The left knee's output piece turns tendon pull into as much as 129 N m and carries the shank through 135°; 100 are needed a year. From the pivot, on the joint's mid-plane, a 23.57 mm shaft is pressed in until its 26 mm collar seats 10.5 mm toward the outside. Two 3 mm steel ropes, 9 mm either side of the mid-plane, and four 2 mm cords in a middle band 10 mm wide pull the opposite way, all at a radius of 55 mm; 2.35 kN acts in either set, and the ropes end in 6 x 12 mm sleeves, each shut in by a 1 mm plate on two M3 screws. The ropes come down to the rim straight forward of the pivot. The cords come from under an idler 88.5 mm forward and 42 mm up, which turns them at a radius of 8.5 mm, and meet the rim 75° above forward. The shank tube, 28 mm outside with a 22 mm bore 39 mm deep, starts 66 mm below the pivot and 14 mm toward the body, is cross-pinned 17 mm from its end, and takes a 3 mm cable down its inside. Housing cheeks stand 13.5 mm either side within 23.5 mm of the pivot, a rod comes within 61 mm above, an 8 mm stop pin sits 47 mm out at 81° above forward and meets housing pads 13 mm from the mid-plane, and no gap may trap a finger.

Grooves, neck and spigot in one piece of 7075 leave no joint in the torque path. It is milled from plate, and a 40 mm disc cutter makes the grooves.

The disc is 115 mm across and 25 mm wide, which leaves 1 mm to each cheek and 0.5 mm to the pads that meet the stop pin. It is a full circle, so no notch closes against the housing. A pocket 22 mm deep lightens it and takes a flush lid.

The rope grooves are 3.2 mm wide with their root at 53.5 mm, and the cord groove is 10 mm wide with its root at 54 mm, so every tendon's centre runs at 55 mm while it lies on the rim. The cords' groove turns inward at 198°, and that point reaches the place where they meet the rim at 198° - 75° = 123° of flexion. From there to 135° their lever falls to 54 mm, which gives 2.35 kN x 54 mm = 127 N m, and they must stretch by 0.06 mm. With the turn at 180° they would leave the rim at 105°, and at 135° they would have a lever of 49 mm, or 115 N m, and a stretch of 1.0 mm. With it at 210° they would stay on the rim throughout, but the 40 mm cutter would run 8 mm into the neck; at 198° it passes the neck's side by 3 mm. The drive's designer is asked for cords 17 mm longer than a turn at 180° would take. The ropes are laid into their end seats from the sides. The cords end round a 5 mm cross pin.

The neck steps 14 mm toward the body, to a 22.04 mm spigot 38 mm long, a press fit in the tube. Bending gives about 129 N m / 1,050 mm³ = 123 MPa. The cross pin's hole and the 6.5 mm cable hole lie near the neutral axis.

CAD program (CadQuery, mm):

```python
"""Left knee sector."""

import math
import cadquery as cq

SHANK_IN = 14
TENDON_X = 9
ROPE_D = 3
STOP_END = (6, 12)
LOOP_D = 2
FALLS_W = 10
LOOP_PIN = 5
KNEE_SECTOR = 55
SECTOR_RIM = 2.5
SECTOR_HALF = 12.5
SECTOR_BORE = 23.5
KNEE_ANCHORS = (-4, 198)   # angles at which ropes and loops leave the rim for their anchors; the loops lie on it up to 123 degrees of flexion
ROPE_BEND, LOOP_BEND, GROOVE_CUTTER = (15, 70), (20, 65), 40   # radius and angle by which ropes and loops turn inward to their ends; diameter of the grooves' cutter
KNEE_BAY = (30, -4, 160, 22)
BAY_DEPTH = 22
KEEPER_SCREWS = [(-3, 8.5), (9, -9)]
KNEE_STOP, KNEE_STOP_D = (47, 81), 8   # radius and angle of the pin that stops the straight knee
NECK_TOP = -50
SHAFT_COLLAR = (26, 10.5)
NECK_END, SPIGOT_D, SPIGOT_L, SPIGOT_ROOT, CROSS_PIN_IN, STRUT_PRESS = -66, 22, 38, 1.5, 17, 0.04   # pressed and pinned
PITCH = {3: 0.5, 4: 0.7, 5: 0.8, 6: 1, 8: 1.25}
LEAD_IN = 0.4
TIGHT = -0.02


def polar(radius, angle):
    return radius * math.cos(math.radians(angle)), radius * math.sin(math.radians(angle))


def side(x, spot=(0, 0), angle=0):
    """A workplane across x, with its origin at spot (y, z) and its own x axis turned by angle."""
    return cq.Workplane(cq.Plane(origin=(x, *spot), xDir=(0, *polar(1, angle)), normal=(1, 0, 0)))


def arc_slot(plane, radius, start, end, width):
    """A round-ended slot along an arc about the workplane's origin, from start up to end."""
    inner, outer, middle = radius - width / 2, radius + width / 2, (start + end) / 2

    def cap(angle, way):
        (u, v), (du, dv) = polar(radius, angle), polar(width / 2, angle + way * 90)
        return u + du, v + dv

    return (
        plane.moveTo(*polar(inner, start))
        .threePointArc(polar(inner, middle), polar(inner, end))
        .threePointArc(cap(end, 1), polar(outer, end))
        .threePointArc(polar(outer, middle), polar(outer, start))
        .threePointArc(cap(start, -1), polar(inner, start))
        .close()
    )


def tendon_grooves(radius, anchors, ends):
    """(x, width, radius of the root, angles where it starts and ends) of a sector's three grooves."""
    ropes = [(x, ROPE_D + 0.2, radius - ROPE_D / 2, anchors[0], ends[0]) for x in (-TENDON_X, TENDON_X)]
    return [*ropes, (0, FALLS_W, radius - LOOP_D / 2, ends[1], anchors[1])]


KNEE_GROOVES = tendon_grooves(KNEE_SECTOR, KNEE_ANCHORS, (155, 60))


def sector_features(sector):
    """Shaft bore with the collar's seat on the +x side, and tendon grooves.
    The ropes are laid into their anchors from the sides, and a keeper is screwed over each."""
    bore, collar, seat_x = SECTOR_BORE / 2, (SHAFT_COLLAR[0] + 2.5) / 2, SHAFT_COLLAR[1]
    sector = sector.cut(
        cq.Workplane("XY")
        .polyline([
            (-SECTOR_HALF, 0), (-SECTOR_HALF, bore), (seat_x - LEAD_IN, bore), (seat_x, bore + LEAD_IN),
            (seat_x, collar), (SECTOR_HALF, collar), (SECTOR_HALF, 0),
        ])
        .close()
        .revolve(360, (0, 0, 0), (1, 0, 0))
    )
    for x, width, root, start, end in KNEE_GROOVES:
        sector = sector.cut(arc_slot(side(x - width / 2), root + GROOVE_CUTTER / 2, start, end, GROOVE_CUTTER).extrude(width))

    # the loops' bend, which ends round a cross pin
    angle = KNEE_ANCHORS[1]
    centre = polar(KNEE_SECTOR - LOOP_D / 2 - LOOP_BEND[0], angle)
    sector = sector.cut(
        arc_slot(side(-FALLS_W / 2, centre, angle), LOOP_BEND[0] + GROOVE_CUTTER / 2, 0, LOOP_BEND[1], GROOVE_CUTTER).extrude(FALLS_W)
    )
    pin = polar(LOOP_BEND[0] + LOOP_D + 0.2 + LOOP_PIN / 2, LOOP_BEND[1])
    sector = sector.cut(
        side(-SECTOR_HALF, centre, angle).center(*pin).circle((LOOP_PIN + TIGHT) / 2).extrude(2 * SECTOR_HALF)
    )

    # the ropes' bend, and the seat of the stop end, with x along it
    angle, (d, length), width = KNEE_ANCHORS[0], STOP_END, ROPE_D + 0.4
    centre = polar(KNEE_SECTOR - ROPE_BEND[0], angle)
    bend_end = polar(ROPE_BEND[0], angle - ROPE_BEND[1])
    seat = (centre[0] + bend_end[0], centre[1] + bend_end[1])
    seat_angle = angle - ROPE_BEND[1] - 90
    screws = [(u, -v) for u, v in KEEPER_SCREWS]
    for way in (-1, 1):
        face = side(way * SECTOR_HALF, seat, seat_angle).pushPoints(screws)
        # threads at their major diameter; the tap drill goes three pitches deeper
        sector = sector.cut(face.circle(3 / 2).extrude(-way * 6.5))
        sector = sector.cut(face.circle((3 - PITCH[3]) / 2).extrude(-way * (6.5 + 3 * PITCH[3])))

        floor = TENDON_X - width / 2
        channel = side(way * floor, centre, angle)
        sector = sector.cut(arc_slot(channel, ROPE_BEND[0], -ROPE_BEND[1], 0, width).extrude(way * (SECTOR_HALF - floor)))
        sector = sector.cut(
            side(way * floor, centre, angle)
            .center(ROPE_BEND[0] + 4, 2)
            .slot2D(math.hypot(8, 4) + width, width, math.degrees(math.atan2(4, 8)))
            .extrude(way * (SECTOR_HALF - floor))
        )

        floor = TENDON_X - d / 2
        sector = sector.cut(
            side(way * floor, seat, seat_angle)
            .center((length + 1.8) / 2, 0)
            .rect(length + 1.8, d + 3.2)
            .extrude(way * (SECTOR_HALF - floor))
            .edges("|X")
            .fillet(1.6)
        )
    return sector


FOOT_WIRE_X = -SHANK_IN - 3
WIRE_HOLE_D = 6.5


def make_right_knee_sector():
    """The knee's disc, with the neck and spigot that carry the shank tube. The foot wires run down the spigot."""
    spigot, tip = (SPIGOT_D + STRUT_PRESS) / 2, NECK_END - SPIGOT_L
    neck = side(-SECTOR_HALF, (0, (NECK_END + 4) / 2)).rect(28, -NECK_END - 4).extrude(2 * SECTOR_HALF)
    sector = (
        side(-SECTOR_HALF)
        .circle(KNEE_SECTOR + SECTOR_RIM)
        .extrude(2 * SECTOR_HALF)
        .union(neck)
        .edges(cq.selectors.BoxSelector((-1, -15, -57), (1, 15, -54)))
        .fillet(8)
    )
    sector = sector.union(
        side(-SHANK_IN - 14, (0, (NECK_END + NECK_TOP) / 2))
        .rect(28, NECK_TOP - NECK_END)
        .extrude(SHANK_IN + 14)
        .edges("|X and >Z")
        .fillet(8)
    )
    sector = sector.union(
        cq.Workplane("XZ", origin=(-SHANK_IN, 0, 0))
        .moveTo(0, tip)
        .lineTo(spigot, tip)
        .lineTo(spigot, NECK_END - SPIGOT_ROOT)
        .tangentArcPoint((spigot + SPIGOT_ROOT, NECK_END), relative=False)
        .lineTo(spigot + 2, NECK_END)
        .lineTo(spigot + 2, NECK_END + 1)
        .lineTo(0, NECK_END + 1)
        .close()
        .revolve(360, (0, 0, 0), (0, 1, 0))
    )
    sector = sector.cut(side(-SHANK_IN - 14, (0, NECK_END - CROSS_PIN_IN)).circle(5 / 2).extrude(SHANK_IN + 14))
    sector = sector.cut(side(-SECTOR_HALF, polar(*KNEE_STOP)).circle((KNEE_STOP_D + TIGHT) / 2).extrude(2 * SECTOR_HALF))
    sector = sector_features(sector)
    sector = sector.cut(arc_slot(side(-SECTOR_HALF), *KNEE_BAY).extrude(BAY_DEPTH))
    return sector.cut(
        cq.Workplane("XY", origin=(FOOT_WIRE_X, 0, tip)).circle(WIRE_HOLE_D / 2).extrude(NECK_TOP - tip)
    )


def make_left_knee_sector():
    return make_right_knee_sector().mirror("YZ")


result = make_left_knee_sector()
```
